Four of these posts carry the floating shell of a robotic mower and spring it back after a bump; the shell must snap on and pull off by hand. Each stands on a flat chassis pad 17 mm wide with a hole for a 3.9 mm thread-forming screw (head 7.4 mm), and takes a 10 mm steel ball on a 4 mm neck, whose centre rests 24 mm above the pad and whose hexagon starts at 34.5 mm. The ball moves 8 mm rearward, 5 mm forward and 3 mm sideways, and may rise 3 mm before it is caught. They live outdoors in sun and rain, and we need 120,000 a year.

The post is the spring, so it is rubber: EPDM, for the weather, pressed in one piece 14 mm across and 32 mm high. It bends above a thick 17 mm foot; 8 mm at the ball is a lean of about 23 degrees.

Rubber under a screw head creeps and loosens. A bought steel sleeve with a 12 mm flange is moulded into the foot: the screw clamps the steel, and the flange holds the rubber down. The bore above it is 8.2 mm, so the 7.4 mm head passes.

The socket is 10.7 mm across and long enough for the ball to rise 3 mm. Then the 8.2 mm throat catches it. That throat stretches by 1.8 mm to let the ball in or out, which a hand can manage.

The part in build123d (millimetres):

```python
"""Post. The ball snaps into a long socket: it rests at the bottom, and rises by FLOAT_UP before the throat catches it. The sleeve's flange holds the foot down on the chassis pad."""

import math
from build123d import *

POST_D = 14
POST_FOOT = 17
POST_HEIGHT = 32
POST_THROAT = 8.2
BALL_Z = 24
BALL_D = 10
POST_PLAY = 0.35
SLEEVE, SLEEVE_FLANGE = (4.2, 7, 4), (12, 1)  # the steel sleeve in each post's foot
POST_ROOT, POST_NECK = SLEEVE[2] + SLEEVE_FLANGE[1], 8  # the top of the sleeve, and of the thick foot round it; a post bends above them
FLOAT_UP = 3


def section(*points):
    """Half of a turned section, from (radius, z)."""
    return Face(Wire.make_polygon([(r, 0, z) for r, z in points]))


def make_flanged(inside, outside, long, flange, thick):
    """A sleeve or insert that stands on its small end."""
    with BuildPart() as bush:
        revolve(section((inside / 2, 0), (outside / 2, 0), (outside / 2, long), (flange / 2, long), (flange / 2, long + thick), (inside / 2, long + thick)), Axis.Z)
    return bush.part


def make_sleeve():
    return make_flanged(*SLEEVE, *SLEEVE_FLANGE)


r, foot, throat, socket, root = POST_D / 2, POST_FOOT / 2, POST_THROAT / 2, BALL_D / 2 + POST_PLAY, POST_ROOT
low, high, rise = BALL_Z + POST_PLAY, BALL_Z + FLOAT_UP - POST_PLAY, math.sqrt(socket**2 - throat**2)
with BuildPart() as post:
    with BuildSketch(Plane.XZ):
        with BuildLine():
            RadiusArc((throat, low - rise), (socket, low), -socket)
            Line((socket, low), (socket, high))
            RadiusArc((socket, high), (throat, high + rise), -socket)
            Polyline((throat, high + rise), (socket, POST_HEIGHT), (r - 0.4, POST_HEIGHT), (r - 0.1, POST_NECK), (foot - 0.1, root + 1), (foot, 0), (SLEEVE[1] / 2, 0), (SLEEVE[1] / 2, root), (throat + 0.1, root), (throat, low - rise))
        make_face()
    revolve(axis=Axis.Z)
    add(make_sleeve(), mode=Mode.SUBTRACT)

result = post.part
```
